- The part seals a 16 mm wide slot along the top of a linear table, 906 mm long, while the carriage reaches through that slot.
- A row of magnets, 4 mm wide, lies flush along each side of the slot and should hold the part down.
- The carriage lifts it 4.8 mm over two plastic crests, 160 mm apart and rounded to 39.9 mm, with ramps of 9°. Side guides there are 26 mm apart. A felt pad on the carriage, 31.5 mm beyond each crest, presses it down again.
- At each end it hooks over a 3 mm pin, 4.5 mm from the end of the table, and is clamped.
- The lifted wave passes along it at up to 880 mm/s, for years.
- Dust and fingerprints; no liquid.
- Users lift one end to grease the table.
- 2,000 a year.

It has to be magnetic, springy and rustproof at once. Stainless 301, rolled hard, is all three.

Width comes from the slot and its magnets: 16 + 2 × 4 = 24 mm. At 25 mm the strip covers both rows and still has 0.5 mm a side between the guides.

Thickness is set by bending. Over a crest the middle of the strip follows a 40 mm radius, so the stress is 190,000 × 0.15 / (2 × 40) = 356 MPa at 0.15 mm. Hard 301 springs back from that. At 0.5 mm it would be nearly 1,200 MPa, too much for a bend that repeats at every pass.

It is cut flat, with no forming, and takes its wave from the carriage. The two ramps use up about 0.7 mm, so the blank is slightly longer than the 906 mm table. A 3.2 mm hole near each end drops over its pin, which makes it easy to unhook for greasing.

Thin, hard steel with square corners and raw edges would cut the fingers that lift it. So the four corners are rounded to 2 mm, and all edges, the holes' too, are deburred and rounded smooth. A burr would also scrape the side guides, and could start a crack where the strip bends.

The model, in FreeCAD:

```python
"""Seal strip. Flat when free. It is drawn as it lies, sprung over the carriage's two crests; the wave travels with the carriage.

y = 0 is the middle of the table's length, and z = 0 the top face that the strip lies on."""

import math
import FreeCAD as App
import Part
from FreeCAD import Vector

BASE_L = 874
END_T = 16
BODY_L = BASE_L + 2 * END_T
DECK_Z = 55  # top of base, end blocks and the cover's edges
CARRIAGE_Y = 48  # from mid-travel
STRIP_W, STRIP_T, STRIP_BEND_R = 25, 0.15, 40
STRIP_CORNER = 2  # users lift the strip by hand; all its edges are deburred and rounded smooth as well
CLAMP_W = 9
CLAMP_LINE = END_T - CLAMP_W / 2  # from an end block's inner face
CLAMP_Y = BASE_L / 2 + CLAMP_LINE
PIN_HOLE = 3.2
TUNNEL_Z = 59
SHOE_WEAR = 0.8  # the crests stand so far above TUNNEL_Z, the floor of the strip's passage through the carriage
STRIP_CREST, RAMP_ANGLE = 80, 9
STRIP_LIFT = TUNNEL_Z + SHOE_WEAR - DECK_Z
STRIP_FOOT = STRIP_CREST + STRIP_LIFT / math.tan(math.radians(RAMP_ANGLE))


def normal(slope):
    """The upward unit normal of a stretch of strip that climbs at slope degrees along +y."""
    a = math.radians(slope)
    return Vector(0, -math.sin(a), math.cos(a))


def surface(offset):
    """The edges of the strip's long profile at offset above its middle line, from -y to +y."""
    middle = [Vector(-STRIP_W / 2, y, z + STRIP_T / 2) for y, z in path]
    edges = []
    start = middle[0] + normal(0) * offset
    for corner, a, b in zip(middle[1:-1], slopes, slopes[1:]):
        bend_r = STRIP_BEND_R if b > a else -STRIP_BEND_R  # positive with its centre above the strip
        centre = corner + normal((a + b) / 2) * (bend_r / math.cos(math.radians((b - a) / 2)))
        p, q, r = [centre + normal(t) * (offset - bend_r) for t in (a, (a + b) / 2, b)]
        edges += [Part.LineSegment(start, p).toShape(), Part.Arc(p, q, r).toShape()]
        start = r
    edges.append(Part.LineSegment(start, middle[-1] + normal(0) * offset).toShape())
    return edges


wave = [(-STRIP_FOOT, 0), (-STRIP_CREST, STRIP_LIFT), (STRIP_CREST, STRIP_LIFT), (STRIP_FOOT, 0)]
path = [(-BODY_L / 2, 0), *[(CARRIAGE_Y + y, z) for y, z in wave], (BODY_L / 2, 0)]
slopes = [0, RAMP_ANGLE, 0, -RAMP_ANGLE, 0]

near_end, far_end = [
    Part.LineSegment(Vector(-STRIP_W / 2, y, 0), Vector(-STRIP_W / 2, y, STRIP_T)).toShape()
    for y in (-BODY_L / 2, BODY_L / 2)
]
profile = Part.Wire(surface(-STRIP_T / 2) + [far_end] + surface(STRIP_T / 2)[::-1] + [near_end])
strip = Part.Face(profile).extrude(Vector(STRIP_W, 0, 0))

corners = [
    e for e in strip.Edges
    if abs(abs(e.CenterOfMass.x) - STRIP_W / 2) < 0.01 and abs(abs(e.CenterOfMass.y) - BODY_L / 2) < 0.01
]
strip = strip.makeFillet(STRIP_CORNER, corners)

for y in (-CLAMP_Y, CLAMP_Y):
    strip = strip.cut(Part.makeCylinder(PIN_HOLE / 2, STRIP_T + 2, Vector(0, y, -1)))

result = strip
Part.show(result)
```
